This bracket holds a ball screw's thrust bearings and its servo in line; 200 a year, indoors. Datum: on the iron bed, under the screw, at the face toward the table; y toward the motor, z up, mm.
- Screw axis: z 28. Two bearings, 32 outside, inner rings 20.4, fill y 3 to 21. A cover on four M4, 31 square, clamps them from y 0.
- Behind them turn a 19.5 spacer to y 28 and a 25 lock nut to y 36.
- Coupling: 32 diameter, y 56 to 104, inserted from the motor end.
- Servo at y 121: 50 pilot, four M5 on a 70 circle, at 45°.
- Bed: M8 at x ±44, y 13, 93; 5 mm dowels, 6 proud, x ±49, y 45. It ends at y 100.5.
- Table passes at z 52 up to y 45; cables beyond x ±54.5.
- Thrust 720 N, 2.2 kN in hard braking; a bumper hits y 0 at x 39, z 36 with 4.8 kN.

Bearings and servo must share one axis, so both seats are bored in one piece. I mill it from cast iron stock, which grows with the bed.

The bearing bore ends at a shoulder open to 27 mm, so it touches outer rings only. Past it the bore closes to 20 mm, 0.25 mm off the turning spacer, and keeps chips out.

An open pocket gives access to lock nut and coupling. It is 88 mm wide, which leaves 10 mm side walls, then tapers to 52 mm to leave metal round the rear bolts. Its floor is 4 mm under the coupling. Corners of 10.5 mm suit a 20 mm cutter.

The motor plate is 10 mm thick and 84 mm high. It reaches 14 mm below the bed's pad, 1.5 mm clear of the bed's end, so the lower motor screws find solid metal. The 33 mm opening runs 10.5 mm deep, through the pocket's corner radii, so the coupling passes. A 5 mm hole drains the pocket.

The part in build123d (millimetres):

```python
"""Motor bracket."""

import math
from build123d import *

AXIS_Z = 46  # the ball screw, above the bed's underside
PAD_Z = 18  # the bed's ground pad under this bracket, above the bed's underside; the part's z starts here
PITCH = {2: 0.4, 2.5: 0.45, 3: 0.5, 4: 0.7, 5: 0.8, 6: 1, 8: 1.25}
CLEAR = {2: 2.2, 2.5: 2.9, 3: 3.4, 4: 4.5, 5: 5.5, 6: 6.6, 8: 9}
COUNTERBORE = {3: 6.5, 4: 8, 5: 10, 6: 11, 8: 15}
RUN_OUT = 3  # pitches of drilled hole under a blind thread
LEAD_IN = 0.5  # chamfer at bores, spigots and shaft ends
DOWEL_SLIP, DOWEL_ROOM = 5.02, 7  # F7 hole of the piece that comes off, and its depth
DOWEL_SLOT = 1  # the second dowel of every pair stands in a slot that points to the first
DOWEL_PILOT, PILOT_RUN = 4.8, 1.5  # drilled before reaming, and so much deeper
SUPPORT_W = 108
SUPPORT_H = 49
AXIS_H = AXIS_Z - PAD_Z
BOLT_X, BOLT_SINK = 44, 11  # M8 screws into the bed
BRACKET_L = 121
BRACKET_CORNER = 4
PLATE_T, PLATE_H = 10, 84
SKIRT_L = 19
BRACKET_BOLT_Y = (13, 93)
BRACKET_DOWELS = [(side * 49, 45) for side in (-1, 1)]
POCKET_START, POCKET_W, POCKET_NECK, POCKET_TAPER, POCKET_FLOOR, POCKET_R = 27, 88, 52, 77, 8, 10.5  # its corners suit a 20 mm cutter
DRAIN_D, DRAIN_Y = 5, 106.5  # through the pocket's floor, beyond the bed's end
MOTOR_HOLE, MOTOR_PILOT, MOTOR_PILOT_L, MOTOR_CIRCLE, MOTOR_THREAD = 33, 50, 3.5, 70, 11  # 60 mm servo flange: pilot 50 H7, 4 x M5 on 70
MOTOR_HOLE_L = PLATE_T + 0.5  # the opening runs on through the pocket's corner radii, so that the coupling passes
FIXED_D = 32
FIXED_W = 9
FIXED_START, FIXED_LIP_D, FIXED_RELIEF = 3, 27, 1.5
GAP_SEAL_D = 20  # cover and bracket close round the spacers, and keep chips from the bearings' own seals
COVER_PITCH = 31
COVER_THREAD = 12
COVER_SPOTS = [(i * COVER_PITCH / 2, j * COVER_PITCH / 2) for i in (-1, 1) for j in (-1, 1)]
MOTOR_SPOTS = [(MOTOR_CIRCLE / 2 * math.cos(math.radians(a)), MOTOR_CIRCLE / 2 * math.sin(math.radians(a))) for a in (45, 135, 225, 315)]
HIGH = (Align.CENTER, Align.CENTER, Align.MAX)
UP = (0, 0, 0)
DOWN = (180, 0, 0)
REAR = (-90, 0, 0)
FRONT = (90, 0, 0)


def tap_drill(size):
    return round(size - PITCH[size], 2)


def drill_depth(size, thread):
    return thread + RUN_OUT * PITCH[size]


def holes(points, way, d, depth, mouth=0):
    with Locations(*[Location(p, way) for p in points]):
        Cylinder(d / 2, depth, align=HIGH, mode=Mode.SUBTRACT)
        if mouth:
            Cone(d / 2, d / 2 + mouth, mouth, align=HIGH, mode=Mode.SUBTRACT)


def tapped(points, way, size, thread):
    holes(points, way, size, thread)
    holes(points, way, tap_drill(size), drill_depth(size, thread))


def counterbored(points, way, size, sink, depth):
    holes(points, way, CLEAR[size], depth)
    holes(points, way, COUNTERBORE[size], sink)


def dowelled(points, way, d, depth):
    holes(points, way, d, depth, 0.3)
    holes(points, way, DOWEL_PILOT, depth + PILOT_RUN)


def dowel_pair(points, way):  # in the piece that comes off: a hole, and a slot along x
    dowelled(points[:1], way, DOWEL_SLIP, DOWEL_ROOM)
    with BuildSketch(Location(points[1], way)) as slot:
        SlotCenterToCenter(DOWEL_SLOT, DOWEL_SLIP)
    extrude(slot.sketch, amount=-DOWEL_ROOM, mode=Mode.SUBTRACT)


BRACKET_BOLTS = [(side * BOLT_X, y) for side in (-1, 1) for y in BRACKET_BOLT_Y]
POCKET_END, POCKET_WAIST = BRACKET_L - PLATE_T, POCKET_TAPER + (POCKET_W - POCKET_NECK) / 2
POCKET = [(-POCKET_W / 2, POCKET_START), (POCKET_W / 2, POCKET_START), (POCKET_W / 2, POCKET_TAPER), (POCKET_NECK / 2, POCKET_WAIST),
          (POCKET_NECK / 2, POCKET_END), (-POCKET_NECK / 2, POCKET_END), (-POCKET_NECK / 2, POCKET_WAIST), (-POCKET_W / 2, POCKET_TAPER)]
PLATE_TOP, PLATE_BOTTOM = AXIS_H + PLATE_H / 2, AXIS_H - PLATE_H / 2
FIXED_END = FIXED_START + 2 * FIXED_W

with BuildPart() as bracket:
    with BuildSketch(Plane.YZ):
        Polygon((0, 0), (BRACKET_L - SKIRT_L, 0), (BRACKET_L - SKIRT_L, PLATE_BOTTOM), (BRACKET_L, PLATE_BOTTOM), (BRACKET_L, PLATE_TOP),
                (POCKET_END, PLATE_TOP), (POCKET_END, SUPPORT_H), (0, SUPPORT_H), align=None)
    extrude(amount=SUPPORT_W / 2, both=True)
    chamfer(bracket.edges().filter_by(Axis.Z).group_by(Axis.Y)[0], BRACKET_CORNER)
    with BuildSketch(Plane.XY.offset(POCKET_FLOOR)) as pocket:
        Polygon(*POCKET, align=None)
        fillet(pocket.vertices(), POCKET_R)
    extrude(amount=SUPPORT_H - POCKET_FLOOR, mode=Mode.SUBTRACT)
    holes([(0, 0, AXIS_H)], FRONT, FIXED_D, FIXED_END, LEAD_IN)
    holes([(0, 0, AXIS_H)], FRONT, FIXED_LIP_D, FIXED_END + FIXED_RELIEF)
    holes([(0, 0, AXIS_H)], FRONT, GAP_SEAL_D, POCKET_START)
    holes([(0, DRAIN_Y, PLATE_BOTTOM)], DOWN, DRAIN_D, POCKET_FLOOR - PLATE_BOTTOM)
    tapped([(x, 0, AXIS_H + z) for x, z in COVER_SPOTS], FRONT, 4, COVER_THREAD)
    holes([(0, BRACKET_L, AXIS_H)], REAR, MOTOR_PILOT, MOTOR_PILOT_L, LEAD_IN)
    holes([(0, BRACKET_L, AXIS_H)], REAR, MOTOR_HOLE, MOTOR_HOLE_L)
    holes([(x, BRACKET_L, AXIS_H + z) for x, z in MOTOR_SPOTS if z > 0], REAR, 5, PLATE_T)
    tapped([(x, BRACKET_L, AXIS_H + z) for x, z in MOTOR_SPOTS if z < 0], REAR, 5, MOTOR_THREAD)
    counterbored([(x, y, SUPPORT_H) for x, y in BRACKET_BOLTS], UP, 8, BOLT_SINK, SUPPORT_H)
    dowel_pair([(x, y, 0) for x, y in BRACKET_DOWELS], DOWN)

result = bracket.part
```
